We need a rating and instruction label for a car jack that lives in a boot. It goes on a flat, black-painted steel face. The flat is 36 mm wide between rounded edges, and 114 mm of its length is clear between two openings. The driver reads it by torchlight, perhaps with wet hands, so use the space well, but keep off the rounded edges and the openings. It sees damp, road dirt and the odd scrape from luggage, and it has to stay on for ten years. The artwork comes separately. Quantity is 200,000 a year.

The label should fill the flat without reaching the rounded edges, where film lifts first. I make it 96 × 31 mm. That leaves 2.5 mm to each rounded edge and at least 8 mm to each opening, which also covers the scatter of sticking it on by hand.

The material is 0.2 mm PET film with adhesive on the back. PET does not soften in damp as paper does, and at this thickness it has no high edge for luggage to catch.

The corners have a 1.5 mm radius, because a sharp corner peels easily. The outline is a plain rounded rectangle, so a steel-rule die cuts it from printed strip in one stroke.

CAD program (CadQuery, mm):

```python
"""Label."""

import cadquery as cq

LABEL_L = 96
LABEL_W = 31
LABEL_T = 0.2

label = (
    cq.Workplane("XY")
    .rect(LABEL_L, LABEL_W)
    .extrude(LABEL_T)
    .edges("|Z")
    .fillet(1.5)
)

result = label
```
